Users drop racks over a round boss in the middle of a turntable. The screw that holds the boss sits in a hole in its top, and this part closes the hole against spilt liquid and dirt.
- Hole: 17 mm across, 10 mm deep, in aluminium.
- Screw head: 9.5 mm across, its top 5.1 mm below the boss's top.
- Boss: 22 mm across with a chamfer; its flat top is 20.4 mm across. Racks with 22 mm holes must pass freely.
- Removal: by fingernail, from a notch 4 mm wide and 1 mm deep that crosses the boss's edge. It must go back in many times.
- Liquids: buffers, dilute lye, alcohols.
- Number: 1,000 a year.

The hold must survive many removals without a separate seal or clip, so the part itself has to give. Acetal is springy and turns cleanly from rod; 1,000 small discs don't call for a mould. It must be the copolymer (POM-C), which bears the liquids; lye attacks the homopolymer.

A plug 4.5 mm deep stops 0.6 mm above the screw head. Only a band 1 mm wide near its lower end grips: it is 17.1 mm across in the 17 mm hole. Above it the skirt is 16.8 mm and touches nothing. The plug is hollow, 15 mm inside, which leaves a 0.9 mm skirt that can flex. I expect about 30 N of pull, to be tested.

The rim is 18.4 mm across and 0.8 mm thick. It lies wholly on the boss's flat top, so a rack can't catch it, and it bridges the notch, where a fingernail gets under it. The top's edge is chamfered.

CAD program (OpenSCAD, mm):

```openscad
// Hub cap. z = 0 is the underside of its rim, by which it is prised out; a narrow band on its thin skirt grips with about 30 N.

$fn = 96;

knurl = 0.1;  // the gripping band over its hole, in diameter; the band is plain, without a knurl
hub_bore = 17;
hub_cap_rim = [18.4, 0.8];
hub_cap_sunk = 4.5;
hub_cap_room = [15, 3.5];
hub_cap_band = [-3.7, -2.7];

// The solid that a profile of [diameter, z] sweeps about Z.
module revolved(profile) {
    rotate_extrude()
        polygon([for (p = profile) [p[0] / 2, p[1]]]);
}

module hub_cap() {
    room = hub_cap_room[0];
    deep = hub_cap_room[1];
    rim = hub_cap_rim[0];
    thick = hub_cap_rim[1];
    low = hub_cap_band[0];
    high = hub_cap_band[1];
    grip = hub_bore + knurl;
    skirt = hub_bore - 0.2;
    end = -hub_cap_sunk;

    revolved([
        [room, end],
        [hub_bore - 0.6, end],
        [grip, low],
        [grip, high],
        [skirt, high],
        [skirt, 0],
        [rim, 0],
        [rim, thick - 0.3],
        [rim - 0.6, thick],
        [0, thick],
        [0, end + deep],
        [room, end + deep]
    ]);
}

hub_cap();
```
